This is the body of a palm-sized ducted quadcopter: it carries everything and guards the blades. Datum: machine centre, z = 0 at the underside, nose toward −y; mm.
- Four motors at x, y = ±26.5, seats at z = 12.4. Flange: three M1.4 threads on a 6.6 circle, one facing outward, with flats 3.1 from the axis between them. The shaft's end and its clip, 2.9 across, stand 1.5 below the flange.
- Propellers 40 across, tips from z = 23.2 up.
- Battery 62 × 17 × 16, slid in centrally from the rear. Two push-in rubber bumpers (5 across, stem 2), seated at z = 19.2, press on its top at y = ±22.
- Circuit board 28.5 square, corner forward, underside at z = 23.3, on grommets (bore 2.6, flange 1.2) 18.0 from centre on both axes. A carrier screws down there at z = 26, with 1.4 thread-forming screws 3.8 deep in the posts.
- Micro-USB plug, grip 10.6 × 8.5, reaches the board from below, centred at (−0.6, 1.8).
- Cover screw along y at (0, −36, 22.3), 1.4 thread-forming, 3.1 deep.
- Receiver aerial, a 0.5 wire, threaded through the front wall at x = ±3, z = 20.2.
- Light strip, 1 thick, held upright across the rear at y = 45.6.
- Loads: 0.6 N lift per motor, 7 N down on the battery, 20 N sideways on a guard.
- Within 110 × 110.
- 20,000 a year.

The frame must be light and survive knocks, so it is one moulding in polypropylene, which bends before it cracks.

Each guard is a band 42.8 mm inside, about 1.4 mm clear of the blade tips. Its wall is 1 mm thick beside the board and 1.6 mm on the outer side. It narrows 0.8 mm a side toward the bottom, so it leaves the mould. Four forked struts rise from the motor seat to z = 20.2 and let the battery pass beneath. Two small pins at each motor flat centre the flange.

The board's posts are 2.6 mm thick, with a shoulder at 23.3 − 1.2 = 22.1 for the grommets and a pilot hole for the carrier's screw. Two side walls, two straps, two roof bars and a front wall hold the battery on all sides but the rear. There only the grip of the two rubber bumpers, which press it onto the straps, keeps it from sliding out. The 8.8 mm gap between the bars admits the USB plug.

The band sets how hard a knock the guard can take. With a 1 mm wall all round, it reaches the blades between struts at an estimated 7 N, short of the 20 N asked. A wall thickened inward would eat the tip gap, and one thickened outward beside the board would eat the board's room. The outer side is free, as the frame may be 110 mm wide. So each guard's wall grows outward to 1.6 mm there, all round the outside between the outer bridges. Stiffness goes with the cube of the thickness, so the band reaches the blades at about 7 × 1.6³ = 29 N. This costs about 0.9 g, and the frame is 99 mm wide.

CAD program (FreeCAD, mm):

```python
"""Frame."""

import math
import FreeCAD as App
import Part
from FreeCAD import Vector

WHEELBASE = 75
ARM = WHEELBASE / 2 / math.sqrt(2)
CORNERS = [(-1, 1), (-1, -1), (1, 1), (1, -1)]  # rotors 1 to 4: rear right, front right, rear left, front left
SIDES = (0, 90, 180, 270)
DUCT_TOP, DUCT_BOTTOM, DUCT_THROAT_Z = 24, 18.8, 19.6
DUCT_R, DUCT_FLARE, DUCT_WALL = 22.4, 0.8, 1
GUARD_WALL, GUARD_FROM = 1.6, 36.8  # the ducts' wall on the outer side; it starts this far from the middle, within the outer bridges
DECK_Z = 23.7  # top of the bridges, and the widest line of the ducts
SEAT_Z, STRUT_DEPTH = 12.4, 1.4
STRUT_RISE = [(7, SEAT_Z), (10, 13.4), (13, 15.6), (16, 17.9), (19, 19.6), (21.2, 20.2)]  # radius, top face
STRUT_EDGE = [(3.9, 3.9), (6, 2.2), (9, 1.2), (12, 0.85), (14.5, 1.05), (17, 1.95), (19, 3.2), (19.8, 4.9), (19.9, 7.2)]  # along, half width
STRUT_FORK = [(15.6, 0), (20.4, 2.3), (20.4, -2.3)]
STRUT_EYE = [(6, 0.6), (6, -0.6), (8, -0.4), (8, 0.4)]
FORK_PAD_AT, FORK_PAD_D, FORK_PAD_Z = (20.1, 3.1), 1.6, 20.3  # a round pad where each prong meets the duct
MOTOR_PCD, MOTOR_CLEAR_D, SEAT_HOLE_D = 6.6, 1.6, 3.6  # the seat for a 1102 motor, three M1.4
SEAT_PIN_D, SEAT_PIN_H, SEAT_PIN_SPAN = 1, 0.9, 4.6  # two tapered pins at each flat of the motor's flange centre and clock it
BRIDGE_W, BRIDGE_DEPTH = 1.1, 2.9
OUTER_BRIDGE = [(37.2, 7.7), (35.4, 0)]  # end at the duct, waist
INNER_BRIDGE = [(28.3, 4.9), (27, 0)]
BOARD_HOLES = 25.5  # the square of a whoop flight board
POST_AT = BOARD_HOLES / math.sqrt(2)
POST_D, POST_BASE_D, POST_SHOULDER, POST_TOP, POST_LEAD_IN = 2.6, 3.8, 22.1, 26, 0.2
PILOT_D = 1.1
PILOT_DEPTH = 4.2
WEB_W, WEB_BOTTOM, BRACE_AT = 1.4, 19.2, 19.2
WELL_Z = 21  # top of the webs under the flight board
WELL_FLOOR, WELL_REACH, WELL_R = 20.2, 26, (23.3, 22.5)  # widest line of the board posts' feet; then the well for the flight board: reach, and its distance from the motors below and above
TRAY_HALF, TRAY_WALL, TRAY_FLOOR, TRAY_DRAFT = 8.6, 1.05, 1.1, 1.5
TRAY_ENDS, TRAY_STRAP, TRAY_ARCH = (11.4, 12.8), 2.4, 11  # the ends lean 3 degrees; the 10.6 x 8.5 grip of a micro-USB plug passes between the straps
TRAY_TIE_AT = (10.8, 11.8)  # a short rib ties each corner of the tray to its duct
BATTERY_L = 62
ROOF_Z, ROOF_BAR, ROOF_GAP, ROOF_FOOT = 17.8, (1.2, 2.4), 8.8, 6  # underside; width and height of a bar; gap; where the walls begin to lean in to them
STOP_T, STOP_W, STOP_FOOT = 1.5, 9, 10  # the wall that stops the pack at the front
BUMPER_Y = 22
BUMPER_D = 5
BUMPER_STEM = 2
AERIAL_X, AERIAL_Z, AERIAL_EYE_D = 3, 20.2, 1  # two eyes in the stop hold the receiver's aerial below the ducts' lips
NOSE_Y, NOSE_Z, NOSE_BOSS = -36, 22.3, 4.2
CLIP = [(15.6, 44.6), (14.6, 47), (10, 47), (10, 46.1), (11.4, 46.1), (11.4, 45.1), (10, 45.1), (10, 43.8), (12.6, 42.9)]  # holder for a light strip
FLANGE_FLAT = 3.1
USB_AT = (0.9, 1.7)

O = Vector(0, 0, 0)
X, Y, Z = Vector(1, 0, 0), Vector(0, 1, 0), Vector(0, 0, 1)
XY = App.Rotation()
XZ = App.Rotation(X, 90)
YZ = App.Rotation(Vector(1, 1, 1), 120)


def mirrored(half):
    """A closed outline from its half on +x."""
    return half + [(-x, y) for x, y in reversed(half) if x]


def on_board(u, v, z):
    """A place on a board that lies corner forward."""
    return App.Rotation(Z, 45).multVec(Vector(u, v, z))


def at_motors(body):
    """Copies of a body at the four motors, each with its +x side outward."""
    return [body.rotated(O, Z, 0 if sx > 0 else 180).translated(Vector(sx * ARM, sy * ARM, 0)) for sx, sy in CORNERS]


def around(body):
    """Copies of a body at the four sides."""
    return [body.rotated(O, Z, side) for side in SIDES]


def line(a, b):
    return Part.LineSegment(a, b).toShape()


def arc(a, b, c):
    return Part.Arc(a, b, c).toShape()


def spline(points, **tangents):
    curve = Part.BSplineCurve()
    curve.interpolate(Points=points, **tangents)
    return curve.toShape()


def polygon(outline, plane=XY):
    points = [plane.multVec(Vector(x, y, 0)) for x, y in outline]
    return Part.Face(Part.makePolygon(points + points[:1]))


def both_ways(face, way):
    """Extrudes a face by a vector to each side."""
    return face.translated(way * -1).extrude(way * 2)


def frustum(lower, upper):
    """A body between two level rectangles, each given by its width, length and height."""
    wires = []
    for wide, long, z in (lower, upper):
        corners = [Vector(sx * wide / 2, sy * long / 2, z) for sx, sy in ((-1, -1), (1, -1), (1, 1), (-1, 1))]
        wires.append(Part.makePolygon(corners + corners[:1]))
    return Part.makeLoft(wires, True, True)


def rib(wide, long):
    """A rib from the deck to the bottom of the webs, with 1 degree of draft."""
    draft = 2 * (DECK_Z - WEB_BOTTOM) * math.tan(math.radians(1))
    return frustum((wide - draft, long - draft, WEB_BOTTOM), (wide, long, DECK_Z))


def strut_section(top, bottom):
    """Half section of the dish in which the struts lie, between two heights measured from their top face."""
    upper, lower = ([Vector(r, 0, z + h) for r, z in STRUT_RISE] for h in (top, bottom))
    ends = {"InitialTangent": Vector(1, 0, 0), "FinalTangent": Vector(1, 0, 0.35)}
    inner = [upper[0], Vector(0, 0, SEAT_Z + top), Vector(0, 0, SEAT_Z + bottom), lower[0]]
    edges = [spline(upper, **ends), line(upper[-1], lower[-1]), spline(lower, **ends)]
    edges += [line(a, b) for a, b in zip(inner[::-1], inner[-2::-1])]
    return Part.Face(Part.Wire(edges))


def duct():
    """One duct with its four forked struts and the motor seat."""
    edges = []
    for side in SIDES:
        turn = App.Rotation(Z, side)
        right, left = ([turn.multVec(Vector(u, way * v, 0)) for u, v in STRUT_EDGE] for way in (-1, 1))
        tip = turn.multVec(Vector(DUCT_R + 1, 0, 0))
        edges += [spline(right), line(right[-1], tip), line(tip, left[-1]), spline(left)]
    up = Vector(0, 0, DUCT_TOP)
    spider = Part.Face(Part.Wire(edges)).extrude(up)
    openings = [Part.makeCylinder(SEAT_HOLE_D / 2, DUCT_TOP)]
    for outline, radius in ((STRUT_FORK, 0.55), (STRUT_EYE, 0.35)):
        openings += around(rounded(outline, radius).extrude(up))
    spider = spider.cut(openings)
    # the dish's seam lies between two struts
    dish = strut_section(0, -STRUT_DEPTH).revolve(O, Z, 360).rotated(O, Z, 45)
    struts = dish.common(spider)

    low_r = DUCT_R - DUCT_FLARE
    points = [Vector(r, 0, z) for r, z in (
        (DUCT_R, DECK_Z), (low_r, DUCT_BOTTOM), (low_r - DUCT_WALL + 0.15, DUCT_BOTTOM),
        (low_r - DUCT_WALL + 0.1, DUCT_THROAT_Z), (DUCT_R - DUCT_WALL, DECK_Z))]
    edges = [line(a, b) for a, b in zip(points, points[1:])]
    edges.append(arc(points[-1], Vector(DUCT_R - DUCT_WALL / 2, 0, DUCT_TOP), points[0]))
    wall = Part.Face(Part.Wire(edges)).revolve(O, Z, 360)

    pads = []
    for way in (1, -1):
        at = Vector(FORK_PAD_AT[0], way * FORK_PAD_AT[1], FORK_PAD_Z - 0.8)
        pads += around(Part.makeCone(FORK_PAD_D / 2 + 0.1, FORK_PAD_D / 2 - 0.1, 0.8, at))
    return struts.fuse(wall).multiFuse(pads).removeSplitter()


def rounded(outline, radius, plane=XY, sharp=()):
    """A face with rounded corners, except those whose numbers are in sharp."""
    points = [plane.multVec(Vector(x, y, 0)) for x, y in outline]
    corners = []
    for i, p in enumerate(points):
        if i in sharp:
            corners.append((p, None, p))
            continue
        before = (points[i - 1] - p).normalize()
        after = (points[(i + 1) % len(points)] - p).normalize()
        half = before.getAngle(after) / 2
        reach = radius / math.tan(half)
        middle = (before + after).normalize() * (radius / math.sin(half) - radius)
        corners.append((p + before * reach, p + middle, p + after * reach))
    edges = []
    for i, (start, middle, end) in enumerate(corners):
        if middle is not None:
            edges.append(arc(start, middle, end))
        edges.append(line(end, corners[(i + 1) % len(corners)][0]))
    return Part.Face(Part.Wire(edges))


def duct_rooms():
    """What lies inside the middle of the duct walls."""
    mid = DUCT_R - DUCT_WALL / 2
    return at_motors(Part.makeCone(mid - DUCT_FLARE, mid, DECK_Z - DUCT_BOTTOM, Vector(0, 0, DUCT_BOTTOM)))


def guard_walls():
    """What thickens the ducts' walls on the outer side, from bridge to bridge; the ducts' rooms are still to be cut from it."""
    r = DUCT_R - DUCT_WALL + GUARD_WALL
    cone = Part.makeCone(r - DUCT_FLARE, r, DECK_Z - DUCT_BOTTOM, Vector(0, 0, DUCT_BOTTOM)).rotated(O, Z, 180)
    middle = Part.makeBox(2 * GUARD_FROM, 2 * GUARD_FROM, 2 * DUCT_TOP, Vector(-GUARD_FROM, -GUARD_FROM, -DUCT_TOP))
    return [wall.cut(middle) for wall in at_motors(cone)]


def board_well(floor):
    """The room between the ducts in which the flight board lies."""
    low, high = 2 * WELL_REACH - 4, 2 * WELL_REACH + 1
    well = frustum((low, low, floor), (high, high, DUCT_TOP + 0.5))
    return well.cut(at_motors(Part.makeCone(*WELL_R, DUCT_TOP + 1 - WEB_BOTTOM, Vector(0, 0, WEB_BOTTOM))))


def tray_section(grow, top):
    """The battery tray's inside across x, grown by a wall."""
    lean = math.tan(math.radians(TRAY_DRAFT))
    floor = TRAY_FLOOR * (1 - grow / TRAY_WALL)
    outline = mirrored([(TRAY_HALF + grow + lean * (z - TRAY_FLOOR), z) for z in (floor, top)])
    return rounded(outline, 1.6 + grow, XZ, sharp=(1, 2))


def tray_side():
    """The battery tray's length, seen from the side."""
    return rounded(mirrored([(TRAY_ENDS[0], -1), (TRAY_ENDS[1], DECK_Z + 2)]), 0.1, YZ)


def under_roof():
    """The room under the tray's roof: it narrows upward."""
    half = TRAY_HALF + math.tan(math.radians(TRAY_DRAFT)) * (ROOF_FOOT - TRAY_FLOOR) - 0.03
    section = polygon(mirrored([(half - 0.012 * (z - ROOF_FOOT), z) for z in (-1, ROOF_Z)]), XZ)
    return both_ways(section, Y * TRAY_ENDS[0])


def tray_roof():
    """Two bars across the tray, one each side of the USB socket, and the walls that lean in to them."""
    (wide, high), reach = ROOF_BAR, TRAY_HALF + TRAY_WALL / 2 + 0.3
    walls = polygon(mirrored([(TRAY_ENDS[0] - TRAY_STRAP - 0.1 - 0.055 * z, z) for z in (ROOF_FOOT, ROOF_Z)]), YZ)
    walls = both_ways(walls, X * reach).cut(under_roof())
    bar = both_ways(polygon(mirrored([(wide / 2, ROOF_Z), (wide / 2 - 0.15, ROOF_Z + high)]), YZ), X * reach)
    middle = on_board(*USB_AT, 0).y
    bars = [bar.translated(Vector(0, middle + way * (ROOF_GAP + wide) / 2, 0)) for way in (-1, 1)]
    return walls.multiFuse(bars).removeSplitter()


def pack_stop():
    """Spans the front ducts, and hangs down before the pack."""
    face = -BATTERY_L / 2
    front = rounded(mirrored([(STOP_W / 2 - 1.5, STOP_FOOT), (STOP_W / 2 + 2.5, DECK_Z + 4)]), 1.5, XZ)
    side = polygon([(face, DECK_Z), (face - 0.15, STOP_FOOT - 1), (face - STOP_T + 0.2, STOP_FOOT - 1), (face - STOP_T, DECK_Z)], YZ)
    return front.extrude(Vector(0, -BATTERY_L, 0)).common(both_ways(side, X * STOP_W))


def nose_holes():
    """The pilot of the nose screw, and the aerial's eyes."""
    depth = -(NOSE_Y + BATTERY_L / 2 - 0.3)
    holes = [Part.makeCylinder(PILOT_D / 2, depth, Vector(0, NOSE_Y, NOSE_Z), Y)]
    for x in (-AERIAL_X, AERIAL_X):
        holes.append(Part.makeCylinder(AERIAL_EYE_D / 2, depth, Vector(x, NOSE_Y, AERIAL_Z), Y))
    return holes


def bridge_plan(bridge):
    (end, half), (waist, _) = bridge
    outer, inner = (
        [Vector(end + way * spread, -half - way * spread * 0.5, 0),
         Vector(waist + way * BRIDGE_W / 2, 0, 0),
         Vector(end + way * spread, half + way * spread * 0.5, 0)]
        for way, spread in ((1, 1.5), (-1, 0.6)))
    return Part.Face(Part.Wire([arc(*outer), line(outer[2], inner[2]), arc(*reversed(inner)), line(inner[0], outer[0])]))


def screw_circle(sx, sy):
    """Angles of a motor's three screws: the leads leave between two of them, toward the middle."""
    return [math.degrees(math.atan2(sy, sx)) + 120 * k for k in range(3)]


def turned(profile):
    """A body of revolution about z from its (radius, z) corners."""
    return polygon(profile, XZ).revolve(O, Z, 360)


# bridges between the ducts
bodies = []
plans = around(bridge_plan(OUTER_BRIDGE)) + around(bridge_plan(INNER_BRIDGE))
plans += [rounded(CLIP, 0.1), rounded([(-x, y) for x, y in CLIP], 0.1)]
for plan in plans:
    bodies.append(plan.translated(Vector(0, 0, DECK_Z - BRIDGE_DEPTH)).extrude(Vector(0, 0, BRIDGE_DEPTH)))

# boss for the nose screw
points = [Vector(x, NOSE_Y, z) for x, z in ((1.5, NOSE_Z), (1.5, DECK_Z), (-1.5, DECK_Z), (-1.5, NOSE_Z))]
edges = [line(a, b) for a, b in zip(points, points[1:])]
edges.append(arc(points[-1], Vector(0, NOSE_Y, NOSE_Z - 1.5), points[0]))
bodies.append(Part.Face(Part.Wire(edges)).extrude(Vector(0, NOSE_BOSS, 0)))

# spines and braces that carry the board posts
for side in SIDES:
    foot = TRAY_HALF + TRAY_WALL if side in (0, 180) else POST_AT
    spine = polygon([(foot, WEB_BOTTOM), (POST_AT + 4, WEB_BOTTOM), (INNER_BRIDGE[1][0], DECK_Z - BRIDGE_DEPTH), (INNER_BRIDGE[1][0], DECK_Z), (foot, DECK_Z)], XZ)
    bodies.append(both_ways(spine, Y * (WEB_W / 2)).rotated(O, Z, side))
bodies += around(rib(BRIDGE_W + 0.1, 13).translated(Vector(BRACE_AT, 0, 0)))
bodies.append(pack_stop())

# battery tray: two side walls, two straps and a roof
tray = both_ways(tray_section(TRAY_WALL, DECK_Z), Y * 20)
tray = tray.cut(both_ways(tray_section(0, DECK_Z + 1), Y * 21))
tray = tray.fuse(tray_roof()).removeSplitter()
arch = TRAY_ENDS[0] - TRAY_STRAP
opening = rounded(mirrored([(arch + 0.5, -6), (arch - 1.5, TRAY_ARCH)]), 4, YZ)
tray = tray.common(both_ways(tray_side(), X * 15)).cut(both_ways(opening, X * 16))
bodies.append(tray)
for sx, sy in CORNERS:
    tie = rib(3, BRIDGE_W + 0.1).rotated(O, Z, 40 * sx * sy)
    bodies.append(tie.translated(Vector(sx * TRAY_TIE_AT[0], sy * TRAY_TIE_AT[1], 0)))
bodies += guard_walls()

frame = bodies[0].multiFuse(bodies[1:]).removeSplitter()
frame = frame.cut(duct_rooms())
frame = frame.cut(board_well(WELL_Z))
frame = frame.multiFuse(at_motors(duct())).removeSplitter()

# seats for the pack's bumpers
places = [Vector(0, y, WEB_BOTTOM) for y in (BUMPER_Y, -BUMPER_Y)]
frame = frame.multiFuse([Part.makeCylinder(BUMPER_D / 2 + 0.2, WELL_Z - WEB_BOTTOM, at) for at in places])
frame = frame.cut([Part.makeCylinder(BUMPER_STEM / 2, WELL_Z - WEB_BOTTOM, at) for at in places])

# board posts
base, post, pilot = POST_BASE_D / 2, POST_D / 2, PILOT_D / 2
board_post = turned([(0, WEB_BOTTOM), (base - 0.05, WEB_BOTTOM), (base, WELL_FLOOR), (base - 0.05, POST_SHOULDER), (post + 0.05, POST_SHOULDER), (post, POST_TOP - 2 * POST_LEAD_IN),
                     (post - POST_LEAD_IN, POST_TOP), (pilot + POST_LEAD_IN, POST_TOP), (pilot + 0.02, POST_TOP - POST_LEAD_IN), (pilot - 0.04, POST_TOP - PILOT_DEPTH), (0, POST_TOP - PILOT_DEPTH)])
frame = frame.multiFuse(around(board_post.translated(Vector(POST_AT, 0, 0))))

screws, pins = [], []
for sx, sy in CORNERS:
    motor = Vector(sx * ARM, sy * ARM, 0)
    for angle in screw_circle(sx, sy):
        screw = Part.makeCylinder(MOTOR_CLEAR_D / 2, STRUT_DEPTH, Vector(MOTOR_PCD / 2, 0, SEAT_Z - STRUT_DEPTH))
        screws.append(screw.rotated(O, Z, angle).translated(motor))
        for way in (-1, 1):
            at = Vector(FLANGE_FLAT + SEAT_PIN_D / 2 + 0.05, way * SEAT_PIN_SPAN / 2, SEAT_Z)
            pin = Part.makeCone(SEAT_PIN_D / 2, SEAT_PIN_D / 2 - 0.15, SEAT_PIN_H, at)
            pins.append(pin.rotated(O, Z, angle + 60).translated(motor))
frame = frame.cut(screws)
frame = frame.multiFuse(pins)
frame = frame.cut(nose_holes())

result = frame.removeSplitter()
Part.show(result)
```
